One pump feeds four jacks through this block, which holds four screw-in needle valves in a row at 690 bar and has a 3/8-18 NPTF feed port at each end and four such outlets on the front. Measured down from its seating face, each valve has a 3/4-16 UNF thread to 14 mm, side holes at 18.6 mm and a 14.22 mm nose to 27.4 mm, sealed between 21.2 and 25.9 mm in a 14.3 mm bore and fed from below; an O-ring of 16.36 × 2.21 mm seals the mouth to SAE J1926, and the valve pulls on its thread with up to 38 kN. Handles 61 mm across need 12 mm between them, the bracket has 8 mm bolts at 152.4 × 45.3 mm, and 1,500 blocks are made a year.

The walls decide the material. Tempered 42CrMo4 bar, 63.5 mm square, leaves 5.8 mm above the outlet threads, where 690 bar gives about 185 N/mm² against a yield of 650.

The valves stand 76.2 mm apart, half the bolt spacing, so the 9.5 mm bolt holes fall midway between valves and the handles clear by 15 mm.

An 11 mm gallery is gun-drilled end to end. A 6 mm riser takes oil up into each cavity. A 6 mm branch leaves for the outlet 3 mm below the port's centre, so that it opens almost wholly below the valve's thread.

Each cavity is milled from above: a 30 mm spotface, O-ring cone, thread to 17 mm, 17.5 mm chamber, then a 30° lead-in that guides the nose seal into its bore.

The weak spot is 1.8 mm of steel between each end port and the outer cavity's floor. Both sides are at gallery pressure.

CAD program (CadQuery, mm):

```python
"""Body, standing on z = 0 and centred in x and y; the valves' seating faces are at SPOT_Z, and cavity depths run down from there."""

from math import radians, tan
import cadquery as cq

PORT_D = 17.05
PORT_TAPER = 16
CAVITY_D = 19.05
LENGTH, SIDE, EDGE_BREAK = 266.7, 63.5, 0.5
VALVES, VALVE_PITCH, VALVE_FROM_REAR = 4, 76.2, 25.4
OUTLET_BELOW_TOP, GALLERY_Z = 14.3, 24.5
MOUNT_D, MOUNT_SPAN, MOUNT_FROM_EDGE, MOUNT_SINK_D = 9.5, 152.4, 9.1, 11
SPOT_D, SPOT_DEEP = 30, 0.8
PORT_SINK_D = 17.6
PORT_DEEP = 14.6  # 10.3 of full thread (L1 + L3) and three pitches for the lead of the taper tap
PORT_DRILL_D, PORT_DRILL_DEEP = 14.7, 18
GALLERY_D, BRANCH_D = 11, 6
BRANCH_DROP = 3  # a branch leaves its outlet below the centre, to pass under the valve's thread
DRILL_POINT = 140
MOUTH_D, MOUTH_DEEP, MOUTH_ANGLE = 20.6, 2.5, 15  # SAE J1926 O-ring cone
CAVITY_THREAD_DEEP = 17  # a bottoming tap leaves the 14.3 of full thread that SAE J1926 asks
CHAMBER_D, CHAMBER_DEEP = 17.5, 19.6
LEAD_D, LEAD_ANGLE = 15.4, 30  # lead-in for the nose seal
NOSE_BORE_D, NOSE_BORE_DEEP, NOSE_DRILL_D, NOSE_DRILL_DEEP = 14.3, 27.7, 14, 28.2
VALVE_XS = [(i - (VALVES - 1) / 2) * VALVE_PITCH for i in range(VALVES)]
VALVE_Y = SIDE / 2 - VALVE_FROM_REAR
SPOT_Z = SIDE - SPOT_DEEP
OUTLET_Z = SIDE - OUTLET_BELOW_TOP
MOUNT_ACROSS = SIDE - 2 * MOUNT_FROM_EDGE
PORT_SINK_DEEP = (PORT_SINK_D - PORT_D) / (2 - 1 / PORT_TAPER)
POINT_SLOPE = tan(radians(90 - DRILL_POINT / 2))
MOUTH_FOOT_D = MOUTH_D - 2 * MOUTH_DEEP * tan(radians(MOUTH_ANGLE))
LEAD_TOP = CHAMBER_DEEP + (CHAMBER_D - LEAD_D) / 2 * POINT_SLOPE
LEAD_FOOT = LEAD_TOP + (LEAD_D - NOSE_BORE_D) / 2 / tan(radians(LEAD_ANGLE))
OUTLETS = [cq.Plane((x, -SIDE / 2, OUTLET_Z), (1, 0, 0), (0, -1, 0)).location for x in VALVE_XS]
INLETS = [cq.Plane((s * LENGTH / 2, VALVE_Y, GALLERY_Z), (0, s, 0), (s, 0, 0)).location for s in (-1, 1)]
PORTS = OUTLETS + INLETS
SEATS = [cq.Location((x, VALVE_Y, SPOT_Z)) for x in VALVE_XS]


def turned(outline):
    """A solid of revolution about z, from its outline as (diameter, z)."""
    return (
        cq.Workplane("XZ")
        .polyline([(d / 2, z) for d, z in outline])
        .close()
        .revolve(360, (0, 0, 0), (0, 1, 0))
        .val()
    )


def pipe_d(z):
    """The major diameter of the pipe thread, at z outside the face of its port."""
    return PORT_D + z / PORT_TAPER


port = turned([
    (0, 0), (PORT_SINK_D, 0), *[(pipe_d(z), z) for z in (-PORT_SINK_DEEP, -PORT_DEEP)], (PORT_DRILL_D, -PORT_DEEP),
    (PORT_DRILL_D, -PORT_DRILL_DEEP), (0, -PORT_DRILL_DEEP)])
cavity = turned([
    (0, SPOT_DEEP), (SPOT_D, SPOT_DEEP), (SPOT_D, 0), (MOUTH_D, 0), (MOUTH_FOOT_D, -MOUTH_DEEP),
    (CAVITY_D, -MOUTH_DEEP - (MOUTH_FOOT_D - CAVITY_D) / 2), (CAVITY_D, -CAVITY_THREAD_DEEP),
    (CHAMBER_D, -CAVITY_THREAD_DEEP), (CHAMBER_D, -CHAMBER_DEEP), (LEAD_D, -LEAD_TOP),
    (NOSE_BORE_D, -LEAD_FOOT), (NOSE_BORE_D, -NOSE_BORE_DEEP), (NOSE_DRILL_D, -NOSE_BORE_DEEP),
    (NOSE_DRILL_D, -NOSE_DRILL_DEEP), (BRANCH_D, -NOSE_DRILL_DEEP), (BRANCH_D, GALLERY_Z - SPOT_Z), (0, GALLERY_Z - SPOT_Z)])

body = cq.Workplane("XY").box(LENGTH, SIDE, SIDE, centered=(True, True, False)).edges().chamfer(EDGE_BREAK)

# Mounting holes, sunk at both ends
for end in (">Z", "<Z"):
    body = (
        body.faces(end)
        .workplane()
        .rarray(MOUNT_SPAN, MOUNT_ACROSS, 2, 2)
        .cskHole(MOUNT_D, MOUNT_SINK_D, 90, depth=SIDE / 2)
    )

# The gallery, the six ports, and a branch from each outlet to its valve
gallery = (
    cq.Workplane("YZ", origin=(-LENGTH / 2, VALVE_Y, GALLERY_Z))
    .circle(GALLERY_D / 2)
    .extrude(LENGTH)
)
body = body.cut(gallery)
for place in PORTS:
    body = body.cut(port.moved(place))
branches = (
    cq.Workplane("XZ", origin=(0, -SIDE / 2, OUTLET_Z - BRANCH_DROP))
    .pushPoints([(x, 0) for x in VALVE_XS])
    .circle(BRANCH_D / 2)
    .extrude(-(SIDE - VALVE_FROM_REAR))
)
body = body.cut(branches)

# Valve cavities, each open to the gallery below it
for seat in SEATS:
    body = body.cut(cavity.moved(seat))

result = body
```
